In a toy robot's hand this part holds five darts against their springs, 3.8 N each, and frees them one by one as a cam turns; 100,000 hands are built a year. Heights are from the hand's floor: the 4.4 mm darts point down through it on a 9 mm radius, are loaded by pushing them up, and have a 2.7 mm neck from 12.3 to 15.3 mm and their tail at 17 mm, while the cam turns on the centre line from 26.9 to 29.9 mm with a radius of 12.9 mm and one lobe of 17.4 mm. A barrel sits 1.6 mm above the floor, with tubes out to 12.8 mm radius and a 3.2 mm slot beside each dart up to 15.7 mm; a five-sided post, 3.4 mm to its corners, and five 2.4 mm dowels on an 8.2 mm radius pass up between the darts, and the hand's wall is at 17.2 mm radius at the floor.

Five catches that spring want one elastic part, so plate, fingers and hooks are a single acetal moulding. The plate fills the 1.6 mm under the barrel, is clamped there, and is lined up by the post and dowels.

Each finger rises 28 mm just outside the barrel's tubes. Its hook has a flat top at 15.3 mm, which overlaps the dart's shoulder by 0.8 mm, and a sloping underside, so that a dart pushed up opens it by itself.

The lobe pushes the finger out by 4 mm near its tip. Halfway down, the hook moves about 1.4 mm, which frees the dart. The finger is 1.5 mm thick at its root and 1 mm at its tip: the strain is about 1.5 × 1.5 × 4 / 25.3² = 1.4 %, which acetal takes repeatedly. A sharp corner at the plate would about double the strain there and could start a crack, so the finger flares into the plate all round with a radius of 0.5 mm. Beside the slot, where the barrel's round tubes curve away, this foot clears them by 0.2 mm.

Under each hook the plate has a slot. The mould's core rises through it to form the hook, so no slide is needed. The finger's inner face leans outward, which below the hook would trap the core by 0.08 mm. So a strip of that face as wide as the slot starts flush with the slot's outer wall, 0.18 mm further out than the rest, and leans inward instead, by 0.09 mm from plate to hook. Without it the finger would also overhang the slot in a sharp ledge, on the side that the cam stretches, with no plate beside it for the 0.5 mm radius.

The strip thins the middle of the root to 1.3 mm, and its section modulus falls from 1.69 to 1.22 mm³. That raises the strain to 1.4 × 1.69 / 1.22 = 1.9 % at most, which acetal still takes repeatedly.

The model, in CadQuery:

```python
"""Latch. Z is the height above the ground that the robot stands on: the hand's floor, where the brief's heights start, is at Z = 145."""

import math
import cadquery as cq

WALL = 2
PIN_DRAFT = 0.6  # bosses, ribs and bores

DARTS, DART_CIRCLE, DART_START = 5, 9, 90
HOUSING_FLOOR = 143
DART_NECK = (157.3, 160.3)
DART_NECK_D = 2.7
BORE_D = 4.8
LATCH_T = 1.6
FINGER_R, FINGER_T, FINGER_W, FINGER_TOP, HOOK_W = 13.4, 1, 4, 174.6, 2.6
ROOT_R = 0.5  # where a finger meets the plate
KEY_POST_R, DOWEL_CIRCLE, DOWEL_D = 3.4, 8.2, 2.5  # the post and dowels line up hand, latch and barrel


def tan(angle):
    return math.tan(math.radians(angle))


def polar(radius, angle, centre=(0, 0)):
    return centre[0] + radius * math.cos(math.radians(angle)), centre[1] + radius * math.sin(math.radians(angle))


def ring_of(count, radius, start=0):
    return [polar(radius, start + 360 * k / count) for k in range(count)]


DART_ANGLES = [DART_START + 360 * k / DARTS for k in range(DARTS)]
LATCH_Z = HOUSING_FLOOR + WALL
BARREL_Z = LATCH_Z + LATCH_T


def latch_finger():
    """A springy finger on +X, whose foot flares into the plate all round; the cam bends its tip outward."""
    foot = [polar(-ROOT_R, angle, (ROOT_R, ROOT_R)) for angle in range(0, 91, 15)]  # (height, flare) round the radius, in fine facets
    levels = [*foot, (FINGER_TOP - BARREL_Z, 0)]
    rims = []
    for height, flare in levels:
        lean = height * tan(0.55) - flare
        rim = cq.Workplane("XY", origin=(FINGER_R + FINGER_T / 2, 0, BARREL_Z + height)).rect(
            FINGER_T + 0.5 - 2 * lean, FINGER_W + 0.5 - 2 * lean
        )
        rims.append(rim.val())
    return cq.Workplane(obj=cq.Solid.makeLoft(rims, True))


def latch_hook():
    """The hook of the finger on +X, which lies in the dart's neck."""
    hook, reach = DART_NECK[1], DART_CIRCLE + DART_NECK_D / 2 + 0.05
    return (
        cq.Workplane("XZ", origin=(0, HOOK_W / 2, 0))
        .polyline([(FINGER_R + 0.2, hook - 5.5), (reach, hook - 0.9), (reach, hook), (FINGER_R + 0.2, hook)])
        .close()
        .extrude(HOOK_W)
    )


def hook_way(z0, z1, reach):
    length, width = reach - DART_CIRCLE, HOOK_W + 0.6
    lean = (z1 - z0) * tan(PIN_DRAFT)
    return (
        cq.Workplane("XY", origin=((DART_CIRCLE + reach) / 2, 0, z0))
        .rect(length, width)
        .workplane(offset=z1 - z0)
        .rect(length - 2 * lean, width - 2 * lean)
        .loft(ruled=True)
    )


latch = (
    cq.Workplane("XY", origin=(0, 0, LATCH_Z))
    .circle(FINGER_R + 3)
    .polyline(ring_of(DARTS, KEY_POST_R + 0.12, DART_START + 180 / DARTS))
    .close()
    .polarArray(DOWEL_CIRCLE, DART_START + 180 / DARTS, 360, DARTS)
    .circle((DOWEL_D + 0.08) / 2)
    .polarArray(DART_CIRCLE, DART_START, 360, DARTS)
    .circle((BORE_D + 0.4) / 2)
    .extrude(LATCH_T)
)

finger = latch_finger()
# Each slot's outer wall runs on up the finger to the hook, so that the core leaves downward
way = hook_way(LATCH_Z - 1, DART_NECK[1], FINGER_R - 0.04)
hook = latch_hook()

for angle in DART_ANGLES:
    latch = latch.union(finger.rotate((0, 0, 0), (0, 0, 1), angle))
for angle in DART_ANGLES:
    latch = latch.cut(way.rotate((0, 0, 0), (0, 0, 1), angle))
for angle in DART_ANGLES:
    latch = latch.union(hook.rotate((0, 0, 0), (0, 0, 1), angle))

result = latch
```
